Two shutter shafts, 136 mm apart, must turn equally and oppositely by up to 50°; this piece sits on the right one, and a cam opens both through it. Seen from behind the bush on its shaft, there are 13 mm to a retaining clip. The left shaft's acetal teeth, module 2, lie between 5 and 13 mm from the bush. The shaft is 8 mm, with a 3 × 18 mm cross pin 3 mm from the bush. Viewed from the front, the right shaft opens anticlockwise; when shut, its pin stands upright and a gap between the left teeth faces it. With the pivot as zero, the cam, level with those teeth, turns about (16.8, -55.4): a disc of 54 mm, 19 mm off centre. At rest it must stand 3 to 4 mm clear. Its push is at most 50 N, against 1 N m of spring. Fixed 7 mm stops stand at (33.7, 7.1) and (-12.4, 25.1). The air is damp, no grease is allowed, and 1,200 are made a year.

The piece is part gear, part lever, with light loads: 1 N m at 68 mm is 15 N on the teeth. One moulding replaces an assembly. PA6 runs dry against acetal better than acetal on itself.

Its drawback is that it swells in damp air, by up to about 1 %, or 0.7 mm at the teeth, while the shafts stay 136 mm apart. So the teeth have a profile shift of -0.5, which sets them 1 mm inward. That costs backlash, about 1.3 mm when dry, but the spring always loads the same flanks.

Eleven teeth at 5.3° cover the 50° of travel. The lever points 35° to the right of straight down, is 13 mm wide and reaches 80 mm, so the cam starts 55 mm out with 3.5 mm of air.

Teeth and lever are 8 mm thick, cored to a 2.5 mm web for even cooling. An 18 mm hub reaches toward the bush, with a slot that drops over the cross pin.

The part in CadQuery (millimetres):

```python
"""Drive sector. z = 0 is its rear face, at the clip, and z points to the front, toward the bush.

Values named Y run the other way, to the machine's rear; the bush ends at 9 there.
"""

from math import acos, cos, pi, radians, sin, tan
import cadquery as cq

THIN_WALL = 2.5
DRAFT = tan(radians(0.7))
PIVOT_X = 68
SHAFT_D = 8
PIN_D = 3
PIN_L = 18
PIN_YS = (-88, 12)
CARRIAGE_Y = (-52, 8)
SECTOR_Y, SECTOR_W, SECTOR_MODULE = 14, 8, 2
DRIVE_SECTOR_SHIFT = -0.5  # profile shift, in modules: it leaves the PA6 sector room to swell in damp air
LEVER_ANGLE, LEVER_L, LEVER_W = 35, 80, 13


def boss(start, way, length, d, lean=DRAFT):
    """A drafted round boss, from its free end toward its root."""
    return cq.Solid.makeCone(d / 2, d / 2 + lean * length, length, cq.Vector(*start), cq.Vector(*way))


def teeth(module, count, backlash, first, some, shift=0.0):
    """Involute teeth of 20 degrees, the first on the angle given; only so many, closed through the centre."""
    pitch_r = module * count / 2
    datum_r, thick = pitch_r + shift * module, pi * module / 2 + 2 * shift * module * tan(radians(20)) - backlash
    base_r, root_r, tip_r = pitch_r * cos(radians(20)), datum_r - 1.25 * module, datum_r + module
    involute = lambda r: tan(acos(min(base_r / r, 1))) - acos(min(base_r / r, 1))
    half = lambda r: thick / (2 * pitch_r) + involute(pitch_r) - involute(r)
    at = lambda r, a: (r * cos(a), r * sin(a))
    low, step = root_r + 0.3 * module, 2 * pi / count
    foot = half(low) + 0.22 * module / root_r

    outline = cq.Workplane("XY").moveTo(0, 0).lineTo(*at(root_r, radians(first) - foot))
    for k in range(some):
        mid = radians(first) + k * step
        outline = (
            outline.lineTo(*at(low, mid - half(low)))
            .threePointArc(at(datum_r, mid - half(datum_r)), at(tip_r, mid - half(tip_r)))
            .threePointArc(at(tip_r, mid), at(tip_r, mid + half(tip_r)))
            .threePointArc(at(datum_r, mid + half(datum_r)), at(low, mid + half(low)))
            .lineTo(*at(root_r, mid + foot))
            .threePointArc(at(root_r, mid + step / 2), at(root_r, mid + step - foot))
        )
    return outline.close()


SECTOR_TEETH = round(2 * PIVOT_X / SECTOR_MODULE)
SECTOR_STEP, SECTOR_REAR = 360 / SECTOR_TEETH, SECTOR_Y + SECTOR_W
SECTOR_HUB = SECTOR_REAR - CARRIAGE_Y[1] - 1.2


def sector(first, count, arm_angle, arm_length, shift=0.0):
    """So many teeth from the angle given, on a cored web, and an arm."""
    rim, last = PIVOT_X + (shift - 1.25) * SECTOR_MODULE - 2.2, first + (count - 1) * SECTOR_STEP
    web = teeth(SECTOR_MODULE, SECTOR_TEETH, 0.3, first, count, shift).extrude(SECTOR_W)
    arm = (
        cq.Workplane("XY")
        .transformed(rotate=(0, 0, arm_angle))
        .center(arm_length / 2, 0)
        .slot2D(arm_length + LEVER_W, LEVER_W)
        .extrude(SECTOR_W)
    )

    # pockets
    span = last - first - 2
    outline = (
        cq.Sketch()
        .arc((0, 0), rim, -span / 2, span)
        .segment((5, 0))
        .close()
        .assemble()
        .vertices(">X")
        .fillet(2.5)
        .reset()
    )
    top = cq.Workplane("XY", origin=(0, 0, SECTOR_W))
    web_pocket = (
        top.transformed(rotate=(0, 0, (first + last) / 2))
        .placeSketch(outline)
        .extrude(THIN_WALL - SECTOR_W, taper=1)
    )
    arm_pocket = (
        top.transformed(rotate=(0, 0, arm_angle))
        .center((6 + arm_length) / 2, 0)
        .slot2D(arm_length - 6 + LEVER_W - 5.5, LEVER_W - 5.5)
        .extrude(THIN_WALL - SECTOR_W, taper=1)
    )

    bore = cq.Workplane("XY", origin=(0, 0, -1)).circle(SHAFT_D / 2 + 0.04).extrude(SECTOR_HUB + 2)
    # slot for the cross pin
    pin_slot = cq.Workplane("XY", origin=(0, 0, SECTOR_REAR - PIN_YS[1] - PIN_D / 2)).box(
        PIN_D + 0.06, PIN_L + 2, 10, centered=(True, True, False)
    )
    return (
        web.union(arm)
        .cut(web_pocket)
        .cut(arm_pocket)
        .union(cq.Workplane(obj=boss((0, 0, SECTOR_HUB), (0, 0, -1), SECTOR_HUB, PIN_L)))
        .cut(bore)
        .cut(pin_slot)
    )


def make_drive_sector():
    """On the right shaft; the cam bears on its lever."""
    return sector(180 - 10 * SECTOR_STEP, 11, LEVER_ANGLE - 90, LEVER_L - LEVER_W / 2, DRIVE_SECTOR_SHIFT)


result = make_drive_sector()
```
